- Job: the foot of a small hobbling robot. It stands flat on a table, then tilts and skids on its rear edge at each step.
- Datum: centre of the foot on the floor; x along the drive shaft, y to the rear. The shaft is 15 mm above this point.
- Two upright plates, 3 mm thick, stand at x = ±11.1 mm. Each has a tongue 18 mm long in y, centred on y = 0.
- A rear plate, 3 mm thick, stands at y = 12.9 mm, with a tongue 7 mm long in x, centred.
- A front plate's foot, 11 by 3 mm, rests at y = −12.9 mm.
- All the plates' shoulders sit 3 mm above the floor; tongues end 0.4 mm above it.
- A gearbox, 18.8 mm in x by 22.4 mm in y, stands centred between the plates, with 0.2 mm of play on each side. Its lowest point is 3.5 mm above the floor.
- The wheels' inner faces run at x = ±48.5 mm.
- The wheels lift the shaft to 28.5 mm. The centre of mass is 10 mm behind the shaft and 47 mm up.
- The plates must stand square once pushed in by hand.
- 200 a year; the motor lifts this part at every step, so weight counts.

Tipping sets the size. With a rear edge 45 mm behind the shaft, the robot tilts about 18 degrees at full lift, and the centre of mass stays 18 mm in front of that edge. A round foot of 90 mm gives this and clears the wheels by 3.5 mm.

It is cut by laser from 3 mm MDF, which puts the plates' shoulders at the right height with no other work. Five windows take out about a third of the disc. They leave a 4.5 mm rim and a star whose points narrow to 8 mm at the rim. The star is turned 15 degrees.

The star's inner corners lie at a radius of 20 mm, which keeps at least 4.4 mm of wood round the slots. Each slot has 0.2 mm of play. A nib at each end pinches the tongue's length by 0.3 mm in all, so the grip doesn't depend on the sheet's thickness.

CAD program (build123d, mm):

```python
"""Base."""

import math
from build123d import *

SHEET = 3
PLAY = 0.2  # of a slot round its tongue, in all; the gearbox has this much on each side
NIB_R, CRUSH = 1, 0.15  # nibs stand this far into each side of a tongue: 0.3 of grip, 0.1 with both parts 0.1 off size
NIB_BACK = NIB_R - CRUSH
BOX_WIDTH, BOX_DEPTH = 18.8, 22.4
POCKET_WIDTH, POCKET_DEPTH = BOX_WIDTH + 2 * PLAY, BOX_DEPTH + 2 * PLAY
SIDE_TAB = 18
REAR_TAB = 7
SIDE_AT = POCKET_WIDTH / 2 + SHEET / 2
STEM_AT = POCKET_DEPTH / 2 + SHEET / 2
RING_D, RIM = 90, 4.5
POINTS, STAR_INNER, POINT_WIDTH, STAR_TURN = 5, 20, 8, 15


def polar(radius, degrees):
    return radius * math.cos(math.radians(degrees)), radius * math.sin(math.radians(degrees))


def nibbed_slot(gripped, across, nibs_at=(0,)):
    """An opening with play round a tongue, which pairs of crush nibs grip along x."""
    with BuildSketch() as slot:
        Rectangle(gripped + PLAY, across + PLAY)
        with Locations(*[(s * (gripped / 2 + NIB_BACK), y) for s in (-1, 1) for y in nibs_at]):
            Circle(NIB_R, mode=Mode.SUBTRACT)
    return slot.sketch


def star_window():
    """The opening between two points of the star, lying about +x."""
    radius = RING_D / 2 - RIM
    half = 180 / POINTS - math.degrees(math.asin(POINT_WIDTH / 2 / radius))
    with BuildSketch() as window:
        with BuildLine():
            Polyline(polar(radius, half), (STAR_INNER, 0), polar(radius, -half))
            ThreePointArc(polar(radius, -half), (radius, 0), polar(radius, half))
        make_face()
    return window.sketch


window, side_slot, rear_slot = star_window(), nibbed_slot(SIDE_TAB, SHEET), nibbed_slot(REAR_TAB, SHEET)
with BuildPart() as base:
    with BuildSketch():
        Circle(RING_D / 2)
        with PolarLocations(0, POINTS, start_angle=STAR_TURN - 90):
            add(window, mode=Mode.SUBTRACT)
        # Slots for the tabs of the side plates and the rear plate
        with GridLocations(2 * SIDE_AT, 0, 2, 1):
            add(side_slot, rotation=90, mode=Mode.SUBTRACT)
        with Locations((0, STEM_AT)):
            add(rear_slot, mode=Mode.SUBTRACT)
    extrude(amount=SHEET)

result = base.part
```
